Needed: a cover for the small gears of a hovering toy, which also carries the rotor shaft's upper bearing. z = 0 is the top face of the frame that it stands on, with the shaft on the axis.

- Frame: a centring ring 16.3 mm across and 1.5 mm high; two opposite ears with 1.4 mm screws at radius 13.3.
- Gears: they keep within radius 7.1 and below z 5.1. A thrust washer, 3.2 mm across, lies on the larger gear up to z 5.3, and needs 0.2 mm of play above it.
- Shaft: 1.5 mm; its lower bearing is centred at z 1.2.
- Upper bearing: an oil-filled bronze bush, 2.5 mm across and 2 mm long.
- Rotor: its plane is at z 24; nothing of it comes below z 20 near the axis.
- Lift of 0.5 N pushes the washer upward; knocks on the rotor load the bearings sideways.
- Hair and fluff must stay out of the gears.
- 200,000 a year.

The rotor overhangs its bearings, so I want the upper bush high. A slim nose, 4.6 mm across at its foot, carries the bush centred at z 14.1, which is 12.9 mm above the lower one. A side force F on the rotor then loads the upper bush with 22.8 / 12.9 = 1.8 F. With the bush in the roof, at about z 6.5, it would be 4.3 F.

Below the nose is a closed cup, 18.8 mm across, which fits over the frame's centring ring and shuts the gears in. Its roof is at z 5.5 and takes the lift through the washer. Two ears, 1.1 mm thick, take the screws.

It is moulded in PA6, which the bush's oil doesn't craze. The bush is pressed in from the open top with 0.03 mm of interference, and the nose's rim is then staked over it to a 2 mm mouth, so that it can't creep out.

The program draws the cap as it is moulded, before staking. A rim moulded with the 2 mm mouth would trap the core of the bush's seat, and the bush couldn't pass it. So the seat's 2.47 mm bore runs up through the top, and round it stands a ring, 3.1 mm across and 0.24 mm high, which gives the lip its 0.66 mm³. Spread over the rim's whole flat top, 3.7 mm across, that stock would be only 0.11 mm high, and part of it would run out over the chamfer; close to the bore it turns inward. A 2 mm pin on the staking punch keeps the mouth open, and the rim ends flush at z 15.5.

The part in build123d (millimetres):

```python
"""Gear cap, drawn as moulded, before staking. The frame's top face is at z = -7 here.

The nose is staked over the upper bush; the lower one is shut in by the gear."""

from math import radians, tan
from build123d import *

DRAFT = 0.7  # degrees, on hidden walls and posts
SLOPE = tan(radians(DRAFT))
LONG_SLOPE = tan(radians(0.6))  # on the long shaft way
BALL_CLEAR = 1.6
SLEEVE_TOP = -7.0
EAR_R, EAR_W, EAR_ANGLE = 13.3, 3.6, 135
POD_TURN = 22.5
CAP_WALL = 1.1
CAP_D, CAP_TOP, NOSE_D, NOSE_TOP = 18.8, -0.4, 4.6, 8.5
CAP_ROOF = CAP_TOP - CAP_WALL
DECK_TOP = SLEEVE_TOP
SPIGOT_D = 16.3
BUSH_D = 2.5
BUSH_L = 2.0
SHAFT_WAY = 2.0
STAKE_D, STAKE_H = 2.0, 0.4  # the lip that is staked over the upper bush
STAKE_RING_D = 3.1  # the ring round the open bore that the lip is formed from
UPPER_BUSH_Z = NOSE_TOP - STAKE_H - BUSH_L
BUSH_PRESS = 0.03


def post(d, z0, z1, at=(0, 0), slope=SLOPE):
    """A drafted round post, d across at z0 and slimmer toward z1."""
    return Solid.make_cone(d / 2, d / 2 - abs(z1 - z0) * slope, abs(z1 - z0), Plane((*at, z0), z_dir=(0, 0, z1 - z0)))


def rod(d, start, end):
    way = Vector(end) - Vector(start)
    return Solid.make_cylinder(d / 2, way.length, Plane(start, z_dir=way))


def ears(z, height):
    """The pair of ears that the frame and the cap share."""
    with BuildPart() as pair:
        with BuildSketch(Plane.XY.offset(z)):
            SlotCenterToCenter(2 * EAR_R, EAR_W, rotation=EAR_ANGLE - POD_TURN)
            with PolarLocations(EAR_R, 2, EAR_ANGLE - POD_TURN):
                Circle(BALL_CLEAR / 2, mode=Mode.SUBTRACT)
        extrude(amount=height)
    return pair.part


nose_top = NOSE_TOP
seat = BUSH_D - BUSH_PRESS
ring_top = nose_top + STAKE_H * (seat**2 - STAKE_D**2) / (STAKE_RING_D**2 - seat**2)  # the ring has the lip's volume

ear_pair = ears(DECK_TOP, CAP_WALL)
with BuildPart() as cap:
    add(post(CAP_D, DECK_TOP, CAP_TOP))
    fillet(edges().sort_by(Axis.Z)[-1], 0.6)
    add(post(NOSE_D, CAP_TOP, nose_top))
    chamfer(edges().sort_by(Axis.Z)[-1], 0.35)
    add(rod(STAKE_RING_D, (0, 0, nose_top), (0, 0, ring_top)))
    add(ear_pair)
    add(post(SPIGOT_D + 0.15, DECK_TOP, CAP_ROOF), mode=Mode.SUBTRACT)
    # Shaft way and the seat of the upper bush, which is open to the top until the rim is staked
    add(post(SHAFT_WAY + 0.1, CAP_ROOF, UPPER_BUSH_Z, slope=LONG_SLOPE), mode=Mode.SUBTRACT)
    add(rod(seat, (0, 0, UPPER_BUSH_Z), (0, 0, ring_top)), mode=Mode.SUBTRACT)

result = cap.part
```
